The cover closes the outer arm of an indoor robot over its motors and belts. Datum: elbow axis at the tray's top face; the quill axis is at x −200.

The tray's outline is 108 wide with round ends about x −202 and −1. Its M4 threads are at (−144, ±48.5) and (−19, ±48.5), reached only from above.

Inside, a steel plate with its top at z 206 spans x −95 to 43.5, ±43 wide as far back as x −35 and at most ±33 behind that. Through the roof over it come a 51 mm cable fitting on the datum axis, a 31 mm lamp at x −42, and ports between x −90 and −58, within y ±37. At the quill a 42 mm collar rises out of the cover.

A fitter must lift it straight off along the cable conduit without unplugging the arm's harness. It carries no load. It must be flame retardant. 400 a year; this part may have the project's one costly tool.

With a tool allowed, the cover is moulded in one shot from ABS V0 with a 3 mm wall. It is pulled along its height, the way it also lifts off. Sides have 1.2° of draft, the nose 4°, and nothing undercuts.

It is 211 high, which leaves 2 mm between roof and plate, so no load passes from the leads into the plastic. One window in the roof takes in ports, lamp and a 55 mm circle for the cable fitting. In front of it the roof slopes down at 37°. A turret rises there round the quill, with a 46 mm hole for the collar.

The screws lie inside the outline, so four flutes, 10.5 deep, run down the sides to ledges 9.5 above the tray. A long key follows them, and the screws stay short. A boss under each ledge has a hole for a 6 mm metal sleeve, which takes the screw's squeeze off the plastic.

CAD program (FreeCAD, mm):

```python
"""Cover."""

import math
import FreeCAD as App
import Part
from FreeCAD import Vector

LINK = 200                                  # shoulder to elbow, and elbow to quill
TRAY_BOTTOM, TRAY_T, TRAY_R, TRAY_FRONT, TRAY_REAR = 272, 29, 54, -202, -1
TRAY_TOP = TRAY_BOTTOM + TRAY_T
COVER_TOP, COVER_WALL, COVER_EDGE, COVER_DRAFT, NOSE_DRAFT = 512, 3, 7, 1.2, 4
SLOPE_X, SLOPE_ANGLE, SLOPE_BLEND = -103, 37, 30
FLUTE_X, FLUTE_DEPTH, FLUTE_R, FLUTE_LIP, LEDGE_H = (-144, -19), 10.5, 7, 13, 9.5
COVER_SCREWS = [(x, s * 48.5) for x in FLUTE_X for s in (-1, 1)]
BOSS, LIMITER_D, LIMITER_PRESS = (10, 9.6), 6, 0.05             # a metal sleeve in each boss takes the screw's squeeze
TURRET_TOP, TURRET_D, TURRET_STEP, TURRET_SHOULDER, TURRET_TAPER, TURRET_HOLE, TURRET_BLEND = 492, 53, 481, 57, 5, 46, 4
ARM_FITTING_X, FITTING_PASS = 0, 55                             # the conduit swivels on the elbow's axis
ROOF_WINDOW, ROOF_NECK = (-92, -56, 77), 35


def tan(angle):
    return math.tan(math.radians(angle))


def polar(r, angle, about=(0, 0)):
    return about[0] + r * math.cos(math.radians(angle)), about[1] + r * math.sin(math.radians(angle))


def at(points, z):
    return [Vector(x, y, z) for x, y in points]


def plan_wire(outline, z):
    """A closed wire at height z: two points make a line, three an arc."""
    return Part.Wire([(Part.Arc if len(points) == 3 else Part.LineSegment)(*at(points, z)).toShape() for points in outline])


def section(points):
    """Half of a turned section, as (radius, z)."""
    corners = [Vector(x, 0, z) for x, z in points]
    return Part.Face(Part.makePolygon(corners + corners[:1]))


def cover_section(z, inset, fluted):
    """The cover's plan at height z over the tray, inset from its skin."""
    shrink = inset + z * tan(COVER_DRAFT)
    half, front = TRAY_R - shrink, TRAY_FRONT + z * (tan(NOSE_DRAFT) - tan(COVER_DRAFT))
    turn = math.degrees(math.acos(1 - FLUTE_DEPTH / (FLUTE_R + FLUTE_LIP)))
    wide = (FLUTE_R + FLUTE_LIP) * math.sin(math.radians(turn))
    lip = FLUTE_LIP - shrink
    side = []
    start = (front, half)
    for x in FLUTE_X if fluted else ():
        before, after = (x - wide, TRAY_R - FLUTE_LIP), (x + wide, TRAY_R - FLUTE_LIP)
        lips = [polar(lip, 90 - turn, before), polar(lip, 90 + turn, after)]
        side += [
            (start, (x - wide, half)),
            ((x - wide, half), polar(lip, 90 - turn / 2, before), lips[0]),
            (lips[0], (x, half - FLUTE_DEPTH), lips[1]),
            (lips[1], polar(lip, 90 + turn / 2, after), (x + wide, half)),
        ]
        start = (x + wide, half)
    side.append((start, (TRAY_REAR, half)))
    other_side = [[(x, -y) for x, y in reversed(points)] for points in reversed(side)]
    rear_arc = ((TRAY_REAR, half), (TRAY_REAR + half, 0), (TRAY_REAR, -half))
    nose_arc = ((front, -half), (front - half, 0), (front, half))
    return plan_wire(side + [rear_arc] + other_side + [nose_arc], z)


COVER_H = COVER_TOP - TRAY_TOP


def side_profile(crest, top, blend):
    """The room under the roof line, as a prism across the cover."""
    reach, y = 1.5 * LINK, -2 * TRAY_R
    centre = (crest + blend * tan(SLOPE_ANGLE / 2), top - blend)
    arc = [Vector(x, y, z) for x, z in (polar(blend, 90 + a, centre) for a in (SLOPE_ANGLE, SLOPE_ANGLE / 2, 0))]
    low = crest - reach * 0.6
    rest = [
        arc[2],
        Vector(reach, y, top),
        Vector(reach, y, 0),
        Vector(low, y, 0),
        Vector(low, y, top - reach * 0.6 * tan(SLOPE_ANGLE)),
        arc[0],
    ]
    edges = [Part.Arc(*arc).toShape()] + Part.makePolygon(rest).Edges
    return Part.Face(Part.Wire(edges)).extrude(Vector(0, 4 * TRAY_R, 0))


def faces_up(face):
    u0, u1, v0, v1 = face.ParameterRange
    return abs(face.normalAt((u0 + u1) / 2, (v0 + v1) / 2).z) > 0.5 and face.CenterOfMass.z > LEDGE_H


def cover_body(inset):
    """The cover as a solid: its skin, or with the wall as inset its room."""
    top, ledge = COVER_H - inset, LEDGE_H - inset
    crest = SLOPE_X + inset * tan(SLOPE_ANGLE / 2)
    turret, step, foot = TURRET_TOP - TRAY_TOP, TURRET_STEP - TRAY_TOP, COVER_H / 2
    base = TURRET_SHOULDER / 2 + (step - foot) * tan(TURRET_TAPER)

    body = Part.makeLoft([cover_section(ledge, inset, True), cover_section(COVER_H + 1, inset, True)], True, True)
    body = body.common(side_profile(crest, top, SLOPE_BLEND - inset))
    roof = [f for f in body.Faces if faces_up(f)]
    body = body.makeFillet(COVER_EDGE - inset, [e for f in roof for e in f.Edges
                                                if e.BoundBox.YLength < TRAY_R or not isinstance(e.Curve, Part.Line)])

    skirt = Part.makeLoft([cover_section(-1 if inset else 0, inset, False), cover_section(ledge, inset, False)], True, True)
    if inset:
        outline = [(base - inset, foot), (TURRET_SHOULDER / 2 - inset - 1, step - 1), (TURRET_D / 2 - inset, turret - inset), (0, turret - inset)]
    else:
        outline = [(base, foot), (TURRET_SHOULDER / 2, step - 1), (TURRET_D / 2 + 0.9, step), (TURRET_D / 2, turret - 1), (TURRET_D / 2 - 1, turret), (0, turret)]
    tower = section([(r - LINK, z) for r, z in [(0, foot), *outline]]).revolve(Vector(-LINK, 0, 0), Vector(0, 0, 1), 360)
    body = body.fuse(skirt).fuse(tower)

    # where the turret meets the slope
    seat = [e for e in body.Edges
            if e.BoundBox.ZLength > 1 and not isinstance(e.Curve, Part.Line)
            and all(math.hypot(v.X + LINK, v.Y) < base for v in e.Vertexes)]
    return body.makeFillet(TURRET_BLEND + inset, seat)


def boss_section(x, y, z):
    """A boss's rounded rectangle at height z, widening upwards by 1 degree."""
    r = 1.5 + z * tan(1)
    dx, dy = BOSS[0] / 2 - 1.5, BOSS[1] / 2 - 1.5
    corners = [[polar(r, turn + a, (x + i * dx, y + j * dy)) for a in (0, 45, 90)]
               for i, j, turn in ((1, 1, 0), (-1, 1, 90), (-1, -1, 180), (1, -1, 270))]
    outline = []
    for corner, following in zip(corners, corners[1:] + corners[:1]):
        outline += [corner, (corner[-1], following[0])]
    return plan_wire(outline, z)


def cover_bosses():
    """Under each ledge a boss runs down to the tray"""
    return [Part.makeLoft([boss_section(x, y, 0), boss_section(x, y, LEDGE_H - 1)], True, True) for x, y in COVER_SCREWS]


def cover_openings():
    """What the core shuts off against the cavity."""
    front, rear, wide = ROOF_WINDOW                             # over the user plate: the cover carries no lead
    depth = COVER_WALL + 1
    z = COVER_H - depth
    window = Part.makeBox(rear - front, wide, depth, Vector(front, -wide / 2, z))
    neck = Part.makeBox(ARM_FITTING_X - front, ROOF_NECK, depth, Vector(front, -ROOF_NECK / 2, z))
    fitting = Part.makeCylinder(FITTING_PASS / 2, depth, Vector(ARM_FITTING_X, 0, z))
    window = window.fuse(neck).fuse(fitting).removeSplitter()
    window = window.makeFillet(COVER_WALL, [e for e in window.Edges
                                            if e.BoundBox.ZLength > depth / 2 and abs(e.CenterOfMass.y) > 1])

    turret_hole = Part.makeCylinder(TURRET_HOLE / 2, depth, Vector(-LINK, 0, TURRET_TOP - TRAY_TOP - depth))
    limiters = [Part.makeCylinder((LIMITER_D - LIMITER_PRESS) / 2, LEDGE_H + 1, p) for p in at(COVER_SCREWS, -1)]
    return [window, turret_hole, *limiters]


cover = cover_body(0).cut(cover_body(COVER_WALL))
for boss in cover_bosses():
    cover = cover.fuse(boss)
for opening in cover_openings():
    cover = cover.cut(opening)

result = cover.removeSplitter()
Part.show(result)
```
